Each end of a long rotating brush tube needs a piece that centres a shaft stub in it. Datum: the tube's end face, inward positive.

- Tube: aluminium, 35 mm outside, with a 31 mm bore machined 47 deep.
- Stub: stainless, 16 mm, reaching 40 inward and out through the end.
- A 5 mm pin at 17 crosses tube and stub and carries the 9 N m drive torque between them.
- The belt bends the stub with up to 14 N m, which must pass into the tube.
- A brush core of 35.4 mm bore slides on over the tube from one end after this part is in.
- An end plate stands 16 mm outside the tube's end.
- Always wet, 300 rpm.
- 400 pieces a year.

Since the pin takes the torque, this piece only has to centre the stub and pass on its bending. Acetal is enough for that. It does not rot in water, and it separates stainless from aluminium everywhere but at the pin.

The body is 45 mm long, which fits the 47 mm bore. The stub bears on 40 mm of it and on the 5 mm flange outside, where 14 N m gives a pressure of at most 14,000 / (16 × 45² / 6) = 2.6 MPa, a low pressure for acetal. Half the length would make it four times as high.

It is turned from rod to 31.09 mm, a light press in the tube, and the bore is reamed to 16 after pressing in, which closes it by about 0.07 mm. A 5 mm flange sets the depth against the tube's end. The flange is 35 mm, the same as the tube, so the brush core slides over it. The 5 mm cross hole is drilled in a jig to line up with tube and stub.

CAD program (build123d, mm):

```python
"""Brush hub. z = 0 is the middle of the 1200 mm tube and z points outward: the tube's end face is z = 600, and the pin, 17 inward, is at z = 583."""

from build123d import *

UP = (0, 0, 1)
AHEAD = (1, 0, 0)
LEFT = (0, 1, 0)
LEAD_IN = 0.5
TIGHT_PLASTIC = 0.09
BRUSH_L = 1200
BRUSH_TUBE_D = 35
HUB_D = 31
HUB_L = 45
HUB_FLANGE = 5
STUB_D = 16
BRUSH_PIN_Y = 583
BRUSH_PIN = 5


def at(point, axis=UP, across=None):
    """The place whose z points along axis and whose x along across."""
    return Plane(point, x_dir=across or (LEFT if abs(axis[0]) > 0.9 else AHEAD), z_dir=axis).location


def revolved(outline):
    """A turned shape from its half section of (diameter, z) corners."""
    with BuildPart() as part:
        with BuildSketch(Plane.XZ):
            Polygon(*[(d / 2, z) for d, z in outline], align=None)
        revolve(axis=Axis.Z)
    return part.part


def stepped(*steps, bore=False, edge=LEAD_IN):
    """The outline of a shaft or bore from (diameter, from, to) steps, with a lead-in on each end and proud corner."""
    sign, corners = (-1 if bore else 1), []
    for k, (d, start, end) in enumerate(steps):
        rises = [sign * (d - steps[j][0]) / 2 if 0 <= j < len(steps) else 2 * edge for j in (k - 1, k + 1)]
        lead = [rise if rise < 1.2 * edge else min(edge, rise / 2) for rise in rises]
        lead = [0 if 0 <= j < len(steps) and steps[j][2] - steps[j][1] < 1.7 else c for j, c in zip((k - 1, k + 1), lead)]  # no lead-in beside a step shorter than 1.7
        corners += [(d - sign * 2 * lead[0], start), (d, start + lead[0])] if lead[0] > 0 else [(d, start)]
        corners += [(d, end - lead[1]), (d - sign * 2 * lead[1], end)] if lead[1] > 0 else [(d, end)]
    return list(dict.fromkeys((round(d, 3), round(z, 3)) for d, z in corners))


def turned(outside, inside=None):
    return revolved(outside + (inside[::-1] if inside else [(0, outside[-1][1]), (0, outside[0][1])]))


HUB_END = BRUSH_L / 2 + HUB_FLANGE
HUB_OUTSIDE = stepped((HUB_D + TIGHT_PLASTIC, BRUSH_L / 2 - HUB_L, BRUSH_L / 2), (BRUSH_TUBE_D, BRUSH_L / 2, HUB_END), edge=1)
HUB_INSIDE = stepped((STUB_D, BRUSH_L / 2 - HUB_L, HUB_END), bore=True)
shape = turned(HUB_OUTSIDE, HUB_INSIDE)

with BuildPart() as part:
    add(shape)
    with Locations(at((0, 0, BRUSH_PIN_Y), AHEAD)):
        Hole(BRUSH_PIN / 2)

result = part.part
```
